Design the outer segment of a prosthetic ring finger. A rod bends it toward the palm as the finger closes.

Datum: the middle joint's axis; x to the fingertip, y to the palm (mm).

- Fork of the first segment: 10.9 wide inside and 13.8 outside, its cheeks rounded to a radius of 4.3 about the joint, with a hollow of radius 7.35 behind the joint. Bend 14 to 108 degrees.
- Two bearing bushes for the joint: 4.58 over their knurl, 4 long, outer ends 10.6 apart.
- Rod: 2 thick, in the middle plane, on a 2.52 pin 9 long at (-4.2, -1.6). Force: 133 N in a pinch, 670 N forced open.
- Soft fingertip pad, 13 wide: flat back through (36, 4.8), sloping 2 degrees, from 9 behind that point to the tip. It has a key 10 x 4 and 1.2 deep.
- The finger should end 45 to 55 from the joint.
- Pinch: 9.3 N on the pad, 8 from the tip.
- 300 a year; sweat, knocks.

A curved fingertip with a slot and a spherical end suits printing, which needs no mould at 300 a year. Sintered PA12 is too weak round the rod's pin, as the sums below show, so the part must be printed in aluminium. Printed holes aren't accurate enough for bearings, so the bush seats (4.5 mm) and the pin's hole (2.5 mm) are reamed in a jig.

The joint end is 10.4 mm wide, so the bushes stand 0.1 mm proud on each side and take any rubbing on the fork. Its back is a sphere of radius 7 mm, which keeps the gap to the hollow at 0.35 mm through the whole bend.

A slot 2.4 mm wide takes the rod. The pin then has 6.6 mm of nylon left on the side toward the joint. On the far side the sphere cuts its hole open over the last 0.5 mm at each end, which leaves 5.6 mm, and a bent finger's rod pushes the pin that way: 133 / (5.6 × 2.5) = 9.5 MPa in a pinch. Forced open, a straight finger bears on the full 6.6 mm with 41 MPa, which is near the limit; a bent one would reach 670 / (5.6 × 2.5) = 48 MPa, which leaves no margin, and the wall there thins from 1.1 mm at the slot to nothing. So in PA12 the part fails when a bent finger is forced open. In printed aluminium AlSi10Mg, which yields at about 200 MPa, it holds: at full bend the thin wall has about 12 mm² in shear and sees 670 / 12 = 56 MPa, half of what it bears. The aluminium must be anodised against sweat, and the bush seats reamed to 4.55 mm instead of 4.5, as a knurl 0.08 mm oversize is meant for nylon. The rest is solid.

The segment ends at 49 mm, with a fixed bend 24 mm before its end that turns the pad toward the thumb. A pocket for the key locates the pad for bonding.

The part in FreeCAD (millimetres):

```python
"""Ring tip."""

import math

import FreeCAD as App
import Part
from FreeCAD import Vector

RING_TIP = 49
TIP_BEND, TIP_DOME, TIP_DROOP = 24, 8, 0.33  # the fixed bend of a fingertip lies this far from its end
BRACKET_WIDTH = 10.6
BUSH_D = 4.5
LOAD_PIN_D = 2.5
ROD_TIP = (4.5, -159)
ROD_THICK = 2
BALL_R = 7
TIP_PAD = (-13, 4.8, 2)  # where the pad's seat lies from the fingertip: x, y, slope
PAD_KEY = (10, 4, 1.2)


def polar(radius, angle):
    return radius * math.cos(math.radians(angle)), radius * math.sin(math.radians(angle))


def outline(y0, y1, z0, z1, back, palm, mid, count):
    """Evenly spaced points (y, z) round a superellipse, from the middle of its palm side."""
    fine = []
    for k in range(721):
        c, s = polar(1, k / 2)
        power, high = (2 / palm, y1 - mid) if c > 0 else (2 / back, y0 - mid)
        fine.append((mid + high * abs(c) ** power, (z0 + z1) / 2 + (z1 - z0) / 2 * math.copysign(abs(s) ** power, s)))
    run = [0]
    for a, b in zip(fine, fine[1:]):
        run.append(run[-1] + math.dist(a, b))
    points = []
    for k in range(count):
        s = run[-1] * k / count
        i = sum(r <= s for r in run) - 1
        t = (s - run[i]) / (run[i + 1] - run[i])
        points.append(tuple(a + (b - a) * t for a, b in zip(fine[i], fine[i + 1])))
    return points


def spline(points, start, end):
    """A cubic spline through the points, one unit of parameter apart, with the given end derivatives."""
    n = len(points) - 1
    c = list(points)
    for _ in range(50):  # settles the poles of the uniform spline
        c[0] = (points[0] * 3 + start - c[1]) * 0.5
        for i in range(1, n):
            c[i] = (points[i] * 6 - c[i - 1] - c[i + 1]) * 0.25
        c[n] = (points[n] * 3 - end - c[n - 1]) * 0.5
    poles = [points[0], points[0] + start * (1 / 3), *c[1:n], points[n] - end * (1 / 3), points[n]]
    curve = Part.BSplineCurve()
    curve.buildFromPolesMultsKnots(poles, [4] + [1] * (n - 1) + [4], [float(k) for k in range(n + 1)], False, 3)
    return curve.toShape()


def hoop(points):
    """A closed spline through the points, in two halves."""
    p, half = [Vector(*q) for q in points] * 2, len(points) // 2
    way = lambda k: ((p[k + 1] - p[k - 1]) * 8 - (p[k + 2] - p[k - 2])) * (1 / 12)
    return Part.Wire([spline(p[k:k + half + 1], way(k), way(k + half)) for k in (0, half)])


def row_at(rows, x):
    """The row at x, on curves that pass through the given rows and never overshoot them."""
    rates = [[(v - u) / (b[0] - a[0]) for u, v in zip(a, b)] for a, b in zip(rows, rows[1:])]
    slopes = [rates[0], *([2 * p * q / (p + q) if p * q > 0 else 0 for p, q in zip(a, b)] for a, b in zip(rates, rates[1:])), rates[-1]]
    k = min(max(sum(r[0] <= x for r in rows) - 1, 0), len(rows) - 2)
    h = rows[k + 1][0] - rows[k][0]
    t = (x - rows[k][0]) / h
    return [(1 + 2 * t) * (1 - t) ** 2 * a + t * (1 - t) ** 2 * h * p + t * t * (3 - 2 * t) * b + t * t * (t - 1) * h * q
            for a, b, p, q in zip(rows[k], rows[k + 1], slopes[k], slopes[k + 1])]


def body(rows, step, dome, droop, count=24):
    """A smooth solid along X through the rows. dome closes its far end."""
    steps = round((rows[-1][0] - rows[0][0]) / step)
    cuts = [row_at(rows, rows[0][0] + (rows[-1][0] - rows[0][0]) * k / steps) for k in range(steps + 1)]
    hoops = [[(x, y, z) for y, z in outline(*sizes, count)] for x, *sizes in cuts]
    x, _, _, z0, z1, _, _, mid = cuts[-1]
    last, centre = hoops[-1], (z0 + z1) / 2
    for angle in (18, 36, 52, 66, 77, 85):
        size, ahead = polar(1, angle)
        ahead *= dome
        hoops.append([(x + ahead, mid + droop * ahead + (y - mid) * size, centre + (z - centre) * size) for _, y, z in last])
    return Part.makeLoft([hoop(h) for h in hoops], True, False, False, 8)


def tip_body(length):
    """A finger's outer segment and its pad, from the middle joint."""
    rows = [(-8, -6.8, 5, 6.7, -1), (4, -6.8, 5, 6.7, -1), (length - TIP_BEND, -6, 6, 6.3, 0), (length - 16, -4.3, 8.2, 6.6, 1.8), (length - TIP_DOME, -1.4, 10.6, 6.5, 4.5)]
    return body([(x, y0, y1, -w, w, 2.4, 2.4, mid) for x, y0, y1, w, mid in rows], step=3, dome=TIP_DOME, droop=TIP_DROOP)


def rounded(corners):
    """A face through the corners (u, v) or (u, v, radius)."""
    spots = [Vector(c[0], c[1], 0) for c in corners]
    arcs, ends = [], []
    for k, c in enumerate(corners):
        spot = spots[k]
        if len(c) == 2:
            arcs.append(None)
            ends.append((spot, spot))
            continue
        radius = c[2]
        a = (spots[k - 1] - spot).normalize()
        b = (spots[(k + 1) % len(spots)] - spot).normalize()
        half = a.getAngle(b) / 2
        start, end = spot + a * (radius / math.tan(half)), spot + b * (radius / math.tan(half))
        middle = spot + (a + b).normalize() * (radius / math.sin(half) - radius)
        arcs.append(Part.Arc(start, middle, end).toShape())
        ends.append((start, end))
    edges = []
    for k, arc in enumerate(arcs):
        if arc:
            edges.append(arc)
        edges.append(Part.LineSegment(ends[k][1], ends[(k + 1) % len(ends)][0]).toShape())
    return Part.Face(Part.Wire(edges))


def slot(width, height):
    """A face with round ends, along X and centred on the origin."""
    r = height / 2
    a = width / 2 - r
    return Part.Face(Part.Wire([
        Part.LineSegment(Vector(-a, -r, 0), Vector(a, -r, 0)).toShape(),
        Part.Arc(Vector(a, -r, 0), Vector(a + r, 0, 0), Vector(a, r, 0)).toShape(),
        Part.LineSegment(Vector(a, r, 0), Vector(-a, r, 0)).toShape(),
        Part.Arc(Vector(-a, r, 0), Vector(-a - r, 0, 0), Vector(-a, -r, 0)).toShape(),
    ]))


def along_z(face, z0, z1):
    return face.translated(Vector(0, 0, z0)).extrude(Vector(0, 0, z1 - z0))


def tip_seat(length):
    """The frame of the face that a tip pad is bonded to; its Y looks toward the pad."""
    x, y, slope = TIP_PAD
    return App.Placement(Vector(length + x, y, 0), App.Rotation(Vector(0, 0, 1), slope))


def pad_key(play=0):
    return slot(PAD_KEY[0] + play, PAD_KEY[1] + play)


def pad_room(back):
    """What a tip pad takes of its finger, in the frame of its seat."""
    return along_z(rounded([(-back, 0, 3), (20, 0), (20, 12), (-back - 7, 12)]), -15, 15)


def cut_pad_seat(shape, seat, back):
    shape = shape.cut(pad_room(back).transformed(seat.toMatrix()))
    key = along_z(pad_key(0.2), 0, PAD_KEY[2] + 0.1).rotated(Vector(0, 0, 0), Vector(1, 0, 0), 90)
    return shape.cut(key.transformed(seat.toMatrix()))


TIP_HOLES = [(0, 0, BUSH_D), (*polar(*ROD_TIP), LOAD_PIN_D)]
length = RING_TIP

tongue = BRACKET_WIDTH / 2 - 0.1
segment = tip_body(length)
segment = segment.cut(Part.makeBox(8.5, 18, 18, Vector(-9, -9, -9)).cut(Part.makeSphere(BALL_R)))
for side in (1, -1):
    # room for the fork's cheek, and two notches beyond it
    faces = [rounded([(-9, -9), (1, -9), (5, -2, 5), (7.6, 9), (-9, 9)])]
    for x in (8.5, 11.5):
        faces.append(slot(9, 1.5).rotated(Vector(0, 0, 0), Vector(0, 0, 1), 78).translated(Vector(x, 0, 0)))
    for face in faces:
        segment = segment.cut(along_z(face, side * tongue, side * (tongue + 3)))
segment = segment.cut(along_z(rounded([(-9, -9), (-1.6, -9), (-1.6, -2.6), (2.6, -2.6), (2.6, 9), (-9, 9)]), -ROD_THICK / 2 - 0.2, ROD_THICK / 2 + 0.2))
for x, y, d in TIP_HOLES:
    segment = segment.cut(Part.makeCylinder(d / 2, BRACKET_WIDTH, Vector(x, y, -BRACKET_WIDTH / 2)))
segment = cut_pad_seat(segment, tip_seat(length), 9)

result = segment.removeSplitter()
Part.show(result)
```
